A robot vacuum follows walls with an infrared sensor that looks out through the right side of its bumper. This part closes the opening and lets the infrared through.

Datum: the floor midway between the drive wheels; x right, y forward, z up. The bumper is a round wall 2.5 mm thick about an upright axis at y 1.5. Its outer radius is 175.5 mm at z 20 and leans in by 0.6 degrees. The opening spans y 19 to 64 and z 44 to 62, with 2.5 mm corners and 1 degree of draft, narrowing inward.

The sensor stays with the chassis. Its two 5 mm lenses are at y 28 and 36, z 53, facing +x, with their front at x 160.3. In a bump the bumper moves up to 3.5 mm aft, and it can turn up to 1 degree either way about its upright guide peg, which at rest is at x 0, y 161. The window must not scrape along walls, and must look dark from outside. 300,000 a year.

Infrared has to pass while the sensor stays hidden, so I choose a dark polycarbonate that transmits it, injection moulded and pulled straight out along x.

The pane fills the opening with at least 0.15 mm to spare all round. Its face lies 1 mm below the bumper's skin, so walls rub the bumper and not the optics. Inside, a flange 1.2 mm thick reaches 3 mm past the opening and gives a glue face against the curved wall. The pane follows the bumper's curve and is 2.75 mm thick.

The pane's edge narrows outward from the flange by 1 degree, so that it pulls straight out. If it copied the opening's draft it would widen outward, an undercut of about 0.03 mm a side in the outer half of the mould. The flange's face lies at x 171.7 at the rear end of the opening but at 161 at the front, where the opening is narrower. So the pane's top and bottom edges close in slightly toward the front; if they ran parallel, the gap would grow to over 0.5 mm at the rear. As it is, the gap at the face is 0.2 to 0.26 mm along the edges, and under 0.4 mm in the front corners.

A raised bezel, 26.5 x 12 mm and 1 mm wide, frames the sensor's field. It rises 0.5 mm from the pane and stays 0.5 mm under the skin. Its inside runs from y 21.5 to 46. The lenses cover y 25.5 to 38.5, or up to 42 relative to the window when the bumper is pushed in. Its turn of 1 degree adds 3 mm either way, which makes 22.5 to 45 in all. So the frame never stands in front of a lens, with 1 mm to spare at each end and 1 mm below.

The model, in CadQuery:

```python
"""Side window."""

from math import radians, tan
import cadquery as cq

HULL = 2.5  # walls of the large mouldings
DRAFT = 1
STEEP = 0.6  # draft of tall walls
BUMPER_AT = (0, 1.5)
BUMPER_R = 175.5
BUMPER_FOOT = 20
SIDE_WINDOW = (19, 64, 44, 62)
SIDE_BEZEL = (20.5, 47, 48.5, 60.5)
FLANGE_X = (171.7, 161)  # the flange's face, at the opening's rear and front ends


def drafted(corners, radius, start, end, draft=DRAFT):
    """The rounded (y, z) outline at x = start, carried to x = end; it narrows by the draft on the way."""
    outline = cq.Sketch().polygon([*corners, corners[0]]).vertices().fillet(radius)
    return cq.Workplane("YZ", origin=(start, 0, 0)).placeSketch(outline).extrude(end - start, taper=draft)


def slab(y0, y1, z0, z1, start, end, draft=DRAFT, radius=1):
    return drafted([(y0, z0), (y1, z0), (y1, z1), (y0, z1)], radius, start, end, draft)


def bumper_skin(depth):
    """The drafted round body that lies this deep inside the bumper's outside."""
    radius, lean = BUMPER_R - depth, tan(radians(STEEP))
    return (
        cq.Workplane("YZ", origin=(*BUMPER_AT, 0))
        .polyline([(0, 0), (-radius - BUMPER_FOOT * lean, 0), (-radius + (100 - BUMPER_FOOT) * lean, 100), (0, 100)])
        .close()
        .revolve(360, (0, 0, 0), (0, 1, 0))
    )


def side_opening(extra=0):
    y0, y1, z0, z1 = SIDE_WINDOW
    return slab(y0 - extra, y1 + extra, z0 - extra, z1 + extra, BUMPER_R + 1, BUMPER_R - 20, DRAFT, 2.5 + extra)


def side_plug():
    """The pane's body: 0.15 inside the opening at the flange's ends, it narrows outward from there to leave its mould."""
    (y0, y1, z0, z1), start, end = SIDE_WINDOW, BUMPER_R - 20, BUMPER_R + 1
    rear, front = (0.15 + (start + end - 2 * x) * tan(radians(DRAFT)) for x in FLANGE_X)
    corners = [(y0 + rear, z0 + rear), (y1 - front, z0 + front), (y1 - front, z1 - front), (y0 + rear, z1 - rear)]
    return drafted(corners, 2.55, start, end)


def pane(opening, plug, sunk):
    """A window that fills its opening, with a flange glued to the bumper's inside."""
    flange = opening(3).intersect(bumper_skin(HULL + 0.05))
    return plug.intersect(bumper_skin(sunk)).union(flange).cut(bumper_skin(HULL + 1.25))


y0, y1, z0, z1 = SIDE_BEZEL
bezel = [slab(y0 + k, y1 - k, z0 + k, z1 - k, BUMPER_R - 12, BUMPER_R, 0, 3 - k) for k in (0, 1)]
window = pane(side_opening, side_plug(), 1).union(
    bezel[0].intersect(bumper_skin(0.5)).cut(bezel[1]).cut(bumper_skin(1.5))  # frames the wall sensor's field
)

result = window
```
